Four of these rings go into each pump, 6,000 a year, to hold thin fixed blade rows at the right height round a rotor. Take the underside of the blade row's rim as zero.
- The rim is 0.8 thick, Ø108.9, and may be gripped outside Ø104. It comes as two loose halves that need centring.
- The ring below has a spigot Ø108.9 that ends at 0, and a shoulder at −1.5.
- The next rim rests on this ring at 8, and the next ring's skirt, bore Ø109, reaches down to 6.8.
- Rotor tips are Ø103 and must keep 0.5 of room.
- All of it slides into a housing bore of Ø112.

An O-ring clamps the stack from above, and that load must pass through the rims. High vacuum, so no coating and no trapped dirt.

Height errors add up over the stack, so the faces must be parallel. I turn the ring from 6061-T6 in soft jaws.

A skirt of bore Ø109 drops over the rim's two halves and the spigot below, and centres both. It ends at −1.2, which leaves 0.3 above the shoulder. The ring therefore bears on the rim at height 0.8 and nowhere else, and the clamp load holds the blades.

No turning tool leaves a sharp corner between the skirt and that face. In a plain corner, a tool nose of 0.2 leaves a fillet that a sharp rim edge, 0.05 from the skirt, rides on: the ring then sits up to 0.07 high, and four rings nearly 0.3. The face therefore has a relief against the skirt, 0.5 wide and 0.3 deep, and the fillet in it ends 0.1 above the rim. The rim still bears from Ø104 to Ø108.

The top repeats the joint: a shoulder at 6.5 and a spigot of Ø108.9 up to 8. The bore is Ø104, 0.5 from the rotor tips. The outside is Ø111.9, for a sliding fit in the housing. The thinnest wall is the skirt, at 1.45.

The part in FreeCAD (millimetres):

```python
"""Outlet spacer."""

import FreeCAD as App
import Part
from FreeCAD import Vector

PLAY = 0.1
STACK_D = 112
SPACER_ID = 104
NEST_D = 109
NEST_H = 1.5
OUTLET_PITCH = 8
SHEET = 0.8
RELIEF_W = 0.5  # in the bearing face, against the skirt: keeps the tool's fillet off the rim's edge
RELIEF_H = 0.3


def turned(outside, inside=None):
    """Revolves an outline; without an inside it is solid."""
    if inside is None:
        inside = [(0, outside[0][1]), (0, outside[-1][1])]
    outline = outside + inside[::-1]
    points = [Vector(d / 2, 0, z) for d, z in outline]
    half = Part.Face(Part.makePolygon(points + points[:1]))
    return half.revolve(Vector(0, 0, 0), Vector(0, 0, 1), 360)


def spacer_outline(rim, pitch, spigot_d=NEST_D - PLAY):
    """A spacer bears on a stator's rim, and its skirt nests over the ring below."""
    skirt, shoulder = 0.3 - NEST_H, pitch - NEST_H
    return ([(STACK_D - PLAY, skirt), (STACK_D - PLAY, shoulder), (spigot_d, shoulder), (spigot_d, pitch)],
            [(NEST_D, skirt), (NEST_D, rim + RELIEF_H), (NEST_D - 2 * RELIEF_W, rim + RELIEF_H), (NEST_D - 2 * RELIEF_W, rim),
             (SPACER_ID, rim), (SPACER_ID, pitch)])


OUTLET_SPACER = spacer_outline(SHEET, OUTLET_PITCH)

result = turned(*OUTLET_SPACER)
Part.show(result)
```
